Two equal bearers carry a 17 kg control cabinet above the frame of an off-road vehicle. Take the near rail bolt as origin: y along the bearer, x across it, z up from the rails.

- Rails: M8 bolts from below at y = 0 and 240.
- Cabinet: rubber mounts, 25 mm across with M6 studs, stand at y = 8 and 348, their feet at z = 70. Nuts go on from beneath.
- A 7.6 mm cable runs along the outer bearer in two clips, each held by an M4 screw through an upright face at z = 26, y = 70 and 362.
- Under the inner bearer lies a deck screw at x = -12.5, y = 185. A 16 mm driver path must reach it from above.

Stay within y = -35 and 391. Reckon with three times the weight on rough ground. Outdoors; four a year.

Nuts have to go on inside, at top and bottom, so a closed tube is out. A channel open to one side lets a spanner in. I fold it from 4 mm 5052 sheet, 70 mm high, 50 deep and 396 long, and powder coat it.

At three times its weight the cabinet puts 17 x 9.81 x 3 / 4 = 125 N on each mount. That acts 28 mm from the web's inner face. Spread over about 60 mm of flange, it bends the sheet with 22 N/mm², which 5052 carries easily.

The web takes the two clip holes, so the cable lies sheltered inside the channel. A notch 16 mm wide and 13.5 mm deep in both flanges' free edges opens the way to the deck screw. Only the inner bearer needs the notch and only the outer one the clip holes, but one pattern serves both places.

CAD program (build123d, mm):

```python
"""Cabinet bearer. The near rail bolt, the brief's origin, stands at (0, -50, 560) here; the axes point the same way."""

from collections import defaultdict
from dataclasses import dataclass
from build123d import *

CLEARANCE = {2.5: 2.9, 3: 3.4, 4: 4.5, 5: 5.5, 6: 6.6, 8: 9, 10: 11}
UP = (0, 0, 1)
DOWN = (0, 0, -1)
RIGHT = (1, 0, 0)
ON_FACE = (Align.CENTER, Align.CENTER, Align.MIN)
CUT = Mode.SUBTRACT


def corners(across_x, across_y, z=0, centre=(0, 0)):
    return sorted({(centre[0] + i * across_x / 2, centre[1] + j * across_y / 2, z) for i in (-1, 1) for j in (-1, 1)})


def facing(at, way):
    """A place at a point, with its z along way."""
    return Location(Plane(at, z_dir=way))


def rounded(width, height, radius, plane=Plane.XY, at=(0, 0)):
    with BuildSketch(plane) as sketch:
        with Locations(at):
            RectangleRounded(width, height, radius)
    return sketch.sketch


def folded(points, thickness, radius, plane):
    """The section of a bent sheet: one face runs along the points, the metal lies to its left; radius is the inner one."""
    line = [Vector(*p) for p in points]
    ways = [(b - a).normalized() for a, b in zip(line, line[1:])]
    turns = list(zip([ways[0], *ways], [*ways, ways[-1]]))
    other = [p + Vector(0, 0, 1).cross(a + b) * (thickness / (1 + a.dot(b))) for p, (a, b) in zip(line, turns)]
    with BuildSketch(plane) as sketch:
        with BuildLine():
            Polyline(*line, *other[::-1], close=True)
        make_face()
        for p, q, (a, b) in list(zip(line, other, turns))[1:-1]:
            inner, outer = (q, p) if a.cross(b).Z > 0 else (p, q)
            fillet(sketch.vertices().sort_by_distance(inner)[0], radius)
            fillet(sketch.vertices().sort_by_distance(outer)[0], radius + thickness)
    return sketch.sketch


@dataclass(frozen=True)
class Drilled:
    at: tuple
    along: tuple
    d: float
    depth: float
    thread: float = 0
    thread_depth: float = 0
    countersink: float = 0
    reamed: bool = False
    through: bool = True


def plain(d, depth, spots, along=DOWN, **more):
    return [Drilled(p, along, d, depth, **more) for p in spots]


def drill(holes):
    """Cuts a table of holes into the part that is being built."""
    patterns = defaultdict(list)
    for h in holes:
        patterns[h.d, h.depth, h.thread, h.thread_depth, h.countersink, h.reamed].append(facing(h.at, h.along))
    for (d, depth, thread, thread_depth, countersink, reamed), places in patterns.items():
        with Locations(*places):
            Cylinder(d / 2, depth, align=ON_FACE, mode=CUT)
            if thread:
                Cylinder(thread / 2, thread_depth, align=ON_FACE, mode=CUT)
            if reamed:
                with Locations((0, 0, depth)):
                    Cone(d / 2 - 0.1, 0, 0.3 * d, align=ON_FACE, mode=CUT)
            if countersink:
                Cone(countersink / 2, d / 4, countersink / 2 - d / 4, align=ON_FACE, mode=CUT)


TUB_WIDTH = 450
TUB_LENGTH = 880
TUB_TOP = 474
SIDE_THICK = 5
BELLY_THICK = 5
DECK_THICK = 6
LEDGE = 25
DECK_Z = TUB_TOP + DECK_THICK
TUB_INSIDE = TUB_WIDTH / 2 - SIDE_THICK
DECK_SCREW_Y = (-405, -135, 135, 405)
DRIVER_WAY = 16
END_SCREW_X = (-45, 45)
RAIL = 40
CROSS_RAIL_Y = (-50, 190)
RAIL_TOP = DECK_Z + 2 * RAIL
TUB_ROOM = (2 * TUB_INSIDE, TUB_LENGTH - 2 * BELLY_THICK)
LEDGE_X = (TUB_ROOM[0] - LEDGE) / 2
LEDGE_Y = (TUB_ROOM[1] - LEDGE) / 2
DECK_SCREWS = [(side * LEDGE_X, y, DECK_Z) for side in (-1, 1) for y in DECK_SCREW_Y] + [(x, side * LEDGE_Y, DECK_Z) for side in (-1, 1) for x in END_SCREW_X]
CLIP_SCREW = 11
BEARER_X = (-350, -195)
CABINET_AT = (-385, 128, 801)
CABINET_WIDTH = 426
CABINET_HEIGHT = 302
SIDE_Y = CABINET_WIDTH / 2
ROOF_Z = CABINET_HEIGHT / 2
ISOLATOR_HEIGHT = 20
ISOLATOR_SPAN = 340
BEARER = 50
BEARER_THICK = 4
BEARER_TOP = CABINET_AT[2] - ROOF_Z - ISOLATOR_HEIGHT
BEARER_TOE = -18
BEARER_WEB = BEARER_TOE + BEARER
PENDANT_CLIPS = [(BEARER_WEB - BEARER_THICK, y, 597) for y in (20, 312)]  # the 7.6 mm cable runs inside the outer bearer
BEARER_HOLES = (plain(CLEARANCE[8], BEARER_THICK, [(0, y, RAIL_TOP) for y in CROSS_RAIL_Y], UP) + plain(CLEARANCE[4], BEARER_THICK, [(x, y, z - CLIP_SCREW) for x, y, z in PENDANT_CLIPS], RIGHT)
                + plain(CLEARANCE[6], BEARER_THICK, corners(0, ISOLATOR_SPAN, BEARER_TOP, (0, CABINET_AT[1]))))

web, toe = BEARER_WEB, BEARER_TOE
with BuildPart() as part:
    extrude(folded([(toe, RAIL_TOP), (web, RAIL_TOP), (web, BEARER_TOP), (toe, BEARER_TOP)], BEARER_THICK, BEARER_THICK + 1, Plane.XZ.offset(-CABINET_AT[1])), SIDE_Y - 15, both=True)
    extrude(rounded(2 * DRIVER_WAY, DRIVER_WAY, 6, Plane.XY.offset(RAIL_TOP), (DECK_SCREWS[2][0] - BEARER_X[1] - DRIVER_WAY / 2, DECK_SCREWS[2][1])), BEARER_TOP - RAIL_TOP, mode=CUT)
    drill(BEARER_HOLES)

result = part.part
```
